- In ratchet crimping pliers this part stops the handles from reopening in mid-crimp, and lets a finger free them.
- Datum: its pivot, a 5.5 mm post; -x points at the knee pin, 23.5 mm away.
- Teeth: ten, round the knee pin, roots at radius 16.1 mm, tips at 16.9 mm, 6.2° apart. Beyond both ends the edge drops below 14 mm.
- It must tilt one way and lock as the tool closes, trail the other way as it opens, and centre itself beyond the teeth.
- A tension spring with a 5 mm coil pulls toward an anchor at (33, 0).
- Room: between plates 5.2 mm apart. At the end of the squeeze the frame's edge is 17 mm from the pivot, on the side where the finger reaches in.
- Load: 0.85 kN on the nose if the hand lets go in the last tooth.
- Yearly number: 50,000.

The nose length makes the ratchet work. At 8.8 mm it reaches to 14.7 mm from the knee: too long to swing past roots at 16.1, short enough to stand free where the edge drops below 14. In a tooth it tilts by 26° and stands as a strut. Its end is cut to lie flat on the tooth face. It is 1.2 mm wide and 4.8 mm thick, so 0.85 kN gives about 150 MPa just behind the rounded tip.

The spring's peg stands 8 mm behind the pivot, in line with the nose, so the pull centres the pawl from either side. Its arm is only 1.8 mm thick, which leaves room for the hook.

The release lever is 15.5 mm long and 5 mm wide; the 17 mm to the frame allows little more. The bore has 0.2 mm of play on the post.

Nose, peg and lever in one piece suit metal injection moulding, in 42CrMo4 hardened to about 50 HRC.

The part in CadQuery (millimetres):

```python
"""Pawl. Nose toward -x, its end flat on the tooth; a peg for the spring opposite, and the release lever."""

from math import acos, atan2, cos, degrees, dist, hypot, radians, sin
import cadquery as cq


def polar(centre, radius, angle):
    return centre[0] + radius * cos(radians(angle)), centre[1] + radius * sin(radians(angle))


def heading(start, end):
    return degrees(atan2(end[1] - start[1], end[0] - start[0]))


def angle_between(a, b, opposite):
    return degrees(acos((a * a + b * b - opposite * opposite) / (2 * a * b)))


GAP = 5.2  # between the frame plates, and between the handle plates
A = (0, 0)  # the pawl's own pivot
C = (42.3, 17.6)  # the knee pin, on the whole tool's axes; it serves only to find which way a tooth face points
PLAY = 0.2
OVERTRAVEL = 8.5  # the moving handle stands so many degrees short of home, as rigid dies touch before the tool is stretched
SPACER_D = 5.5
TEETH = 10
PRELOAD_TEETH = 2
TOOTH_PITCH = 6.2
TOOTH_LEAN = 2
ROOT_R = 16.1
TIP_R = 16.9
LINK_T = GAP - 2 * PLAY  # of link and pawl
PAWL_R, PAWL_ANGLE, HUB_R = 23.5, 5 + OVERTRAVEL, 5
NOSE_L, NOSE_W, NOSE_R, NOSE_FLANKS = 8.8, 1.2, 0.25, (-14, 20)
LUG_L, LUG_W, LUG_TOP, PEG_D = 8, 3.6, -0.6, 2.4
LEVER_L, LEVER_W, LEVER_ANGLE = 15.5, 5, -58  # it stays clear of the frame plates to the end of the squeeze
PAWL_TILT = angle_between(NOSE_L, PAWL_R, ROOT_R)
LAST_TOOTH = PAWL_ANGLE + angle_between(PAWL_R, ROOT_R, NOSE_L) - PRELOAD_TEETH * TOOTH_PITCH
RACK = [polar(C, radius, LAST_TOOTH + i * TOOTH_PITCH + lean)
        for i in range(TEETH) for radius, lean in ((ROOT_R, 0), (TIP_R, TOOTH_LEAN))]


def underside():
    return cq.Workplane("XY", origin=(0, 0, -LINK_T / 2))


def lug(root, peg):
    """A thin arm with a peg, for a spring's hook."""
    length, angle = dist(root, peg), heading(root, peg)
    arm = (
        underside()
        .pushPoints([polar(root, length / 2, angle)])
        .slot2D(length + LUG_W, LUG_W, angle)
        .extrude(LUG_TOP + LINK_T / 2)
    )
    return arm.union(underside().pushPoints([peg]).circle(PEG_D / 2).extrude(LINK_T))


low, high = NOSE_FLANKS
tip = (-NOSE_L, 0)
heel = polar(tip, NOSE_W, heading(*RACK[2 * PRELOAD_TEETH:][:2]) - PAWL_ANGLE + PAWL_TILT)

nose = (
    underside()
    .polyline([tip, polar(tip, NOSE_L, low), polar(heel, NOSE_L, high), heel])
    .close()
    .extrude(LINK_T)
    .edges("|Z")
    .filter(lambda e: e.Center().x < -HUB_R)
    .fillet(NOSE_R)
)
lever = (
    underside()
    .pushPoints([polar(A, LEVER_L / 2, LEVER_ANGLE)])
    .slot2D(LEVER_L, LEVER_W, LEVER_ANGLE)
    .extrude(LINK_T)
)

result = (
    underside()
    .circle(HUB_R)
    .extrude(LINK_T)
    .union(nose)
    .union(lever)
    .edges("|Z")
    .filter(lambda e: abs(hypot(e.Center().x, e.Center().y) - HUB_R) < 1e-3 and abs(e.Center().y) > 1e-3)
    .fillet(1)
    .union(lug(A, (LUG_L, 0)))
    .cut(underside().circle((SPACER_D + PLAY) / 2).extrude(LINK_T))
)
```
